Racks of up to 1,500 kg stand on a robot's aluminium deck on two painted steel beams, each 60 mm wide and about 700 mm long in contact, which cross the deck 400 mm ahead of and behind its centre. This facing keeps them from sliding when an emergency stop pulls with 1.5 kN. The deck measures 770 × 1,030 mm. From its centre, the sides run straight to 337 mm each way, the corners are cut to points 330 mm across and 432 mm along, the ends bow out to 515 mm, and corners have a 40 mm radius; its edges are chamfered 1 mm. It has a 300 mm opening, eight screw heads of 17.5 mm on a 425 mm circle that stand 2.5 mm proud, and four plugs with 20 mm heads, 4.8 mm high, 201 mm across and 305 mm along. A rating plate of 102 × 72 mm, glued to the deck 392 mm ahead of centre, must stay readable. Warehouses are dusty and sometimes oily; 500 a year.

Holding the rack takes a friction of only 1.5 / 14.7 = 0.1, which rubber gives with plenty in hand even when dusty. NBR also stands up to oil, but a film of it can bring the friction down to about 0.1, and the rack may then slide: oil must be wiped off the pad and the beams before a rack is lifted. The pressure under the beams is low: 14.7 kN over 2 × 60 × 700 mm is 0.18 MPa, and 0.21 MPa under the front one, which loses 106 mm of its length to the rating plate's window.

The thickness follows from what stands on the deck. At 5 mm the sheet is just higher than the 4.8 mm plugs and well above the screw heads, so at full thickness the beams touch nothing but rubber. Such sheet commonly varies by about 0.5 mm, and at 4.5 mm the plugs would stand 0.3 mm proud; but the beams' inner edges lie 400 − 30 = 370 mm from the centre and the plugs' heads end at 305 + 10 = 315 mm, so the beams still miss them by 55 mm.

The outline follows the deck's, 1 mm in all round, and the opening is 302 mm; the rubber then ends where the chamfer begins and has no loose lip to peel. Eight holes of 20 mm clear the screw heads and four of 21 mm the plugs. A window of 106 × 76 mm leaves 2 mm round the rating plate. All of it is one flat cut from sheet, without a tool. The pad is glued to the deck.

CAD program (OpenSCAD, mm):

```openscad
// Deck pad, drawn about the deck's centre; z = 0 lies on the deck, and the front is toward -y.

$fn = 96;

PAD_T = 5;
DECK_CHAMFER = 1;
DECK_HALF_WIDTH = 385;
DECK_SIDE_Y = 337;
DECK_CORNER = [330, 432];
DECK_END_Y = 515;
DECK_CORNER_R = 40;
DECK_OPENING_D = 300;
DECK_BOLT_CIRCLE = 425;
DECK_HOLE_D = 20;
EYE_HOLES = [for (sx = [1, -1], sy = [1, -1]) [sx * 201, sy * 305]];
EYE_SEAT_D = 21;
DECK_WINDOW_Y = -392;
DECK_WINDOW = [106, 76];
DECK_WINDOW_R = 3;

function bolt_circle(d, count, start = 0) =
    [for (k = [0 : count - 1]) let (a = start + k * 360 / count) d / 2 * [cos(a), sin(a)]];

module holes(d, at = [[0, 0]]) {
    for (p = at) translate(p) circle(d = d);
}

// Rectangle with corners of radius r
module oblong(size, r) {
    offset(r = r) square(size - 2 * [r, r], center = true);
}

module deck_outline(inset = 0) {
    // The bowed ends pass through the deck's corners and DECK_END_Y
    rise = DECK_END_Y - DECK_CORNER.y;
    end_r = (pow(DECK_CORNER.x, 2) + pow(rise, 2)) / (2 * rise);
    half_angle = asin(DECK_CORNER.x / end_r);
    steps = 96;
    end_arc = [for (i = [0 : steps])
        let (a = half_angle * (1 - 2 * i / steps))
        [end_r * sin(a), DECK_END_Y - end_r + end_r * cos(a)]];

    difference() {
        offset(r = DECK_CORNER_R - inset)
            offset(delta = -DECK_CORNER_R)
                polygon(concat(
                    [[DECK_HALF_WIDTH, -DECK_SIDE_Y], [DECK_HALF_WIDTH, DECK_SIDE_Y]],
                    end_arc,
                    [[-DECK_HALF_WIDTH, DECK_SIDE_Y], [-DECK_HALF_WIDTH, -DECK_SIDE_Y]],
                    [for (p = end_arc) -p]
                ));
        circle(d = DECK_OPENING_D + 2 * inset, $fn = 360);
    }
}

linear_extrude(PAD_T)
    difference() {
        deck_outline(DECK_CHAMFER);
        holes(DECK_HOLE_D, bolt_circle(DECK_BOLT_CIRCLE, 8));
        holes(EYE_SEAT_D, EYE_HOLES);
        translate([0, DECK_WINDOW_Y]) oblong(DECK_WINDOW, DECK_WINDOW_R);
    }
```
